**Background:** When power fails, springs clamp a disc on a motor's shaft between a fixed plate and a sliding armature. Positions start at the plate's rubbing face, positive towards the armature.

- Hold 7 Nm at standstill, dry, with 432 N of clamping force (six springs of 72 N).
- Hub: a steel square, 25.92 mm across flats with 3.5 mm corner radii, from -3.0 to +1.5 mm. The disc slides along it and has less than 1 degree of play.
- The brake is fitted as a unit, so the disc must find the hub unseen.
- Plate: 3.5 mm thick, 48 mm bore, a flat wall behind it.
- Armature: flat, 78 mm across, 21.5 mm bore. It backs off 0.12 mm on release; its posts are ground to suit the disc.
- Three 6 mm posts stand at radius 35 mm.
- The disc is renewed after 0.13 mm of wear.
- 20,000 a year.

Both faces rub, so the 432 N counts twice. I put the contact as far out as the posts allow: the disc is 63 mm across, 0.5 mm clear of them, and only the rim from 55 mm outwards touches. At that mean radius of 29.5 mm, 7 Nm needs a friction of 7 / (2 x 432 x 0.0295) = 0.275. A phenolic friction compound of the bakelite family has about 0.45. It is hot-pressed, then faced and milled.

The middle is relieved by 0.3 mm on each face, more than the 0.13 mm of wear, so it never starts to rub.

A 4 mm disc alone would overlap the hub's square by only 1.2 mm. A boss reaching 2.8 mm into the plate's bore raises that to 3.1 mm, even with a 1.2 mm lead-in at its mouth to find the hub.

The hole is 26 mm across, 0.08 mm over the square, which lets it slide with about half a degree of play. Its 3 mm corners stay clear of the hub's, so the flats carry the torque.

The model, in CadQuery:

```python
"""Friction disc. Only the rim rubs: 432 N on two faces at radius 29.5 hold 11 Nm at the compound's friction of 0.45, and 7 Nm down to 0.28.

z = 0 is the middle of the disc's thickness: the plate's rubbing face is at z = -2, and the armature lies towards +z.
"""

import cadquery as cq

HUB_AF = 26
HUB_R = 3.5
DISC_T = 4
DISC_D, LINING_BORE, DISC_BOSS_D, DISC_BOSS_H, DISC_LEAD_IN = 63, 55, 44, 2.8, 1.2
stock = 0

mouth = -DISC_T / 2 - DISC_BOSS_H

recess = cq.Workplane(
    obj=cq.Solid.makeCone(
        LINING_BORE / 2 - 1, LINING_BORE / 2 + 1, 0.6, pnt=cq.Vector(0, 0, DISC_T / 2 - 0.3)
    )
)
boss = cq.Workplane(
    obj=cq.Solid.makeCone(
        DISC_BOSS_D / 2, DISC_BOSS_D / 2 + 1, DISC_T, pnt=cq.Vector(0, 0, mouth)
    )
)
hub = (
    cq.Workplane("XY")
    .box(HUB_AF - 2 * stock, HUB_AF - 2 * stock, 2 * DISC_T)
    .edges("|Z")
    .fillet(HUB_R - 0.5 - stock)
    .translate((0, 0, -DISC_T / 4))
)

disc = (
    cq.Workplane("XY")
    .circle(DISC_D / 2)
    .extrude(DISC_T / 2 + stock, both=True)
    .cut(recess)
    .cut(recess.mirror("XY"))
    .union(boss)
    .cut(hub)
)
disc = (
    disc.faces("<Z")
    .edges()
    .filter(lambda e: e.Length() < HUB_AF)  # finds the hub
    .chamfer(DISC_LEAD_IN + stock)
)

result = disc
```
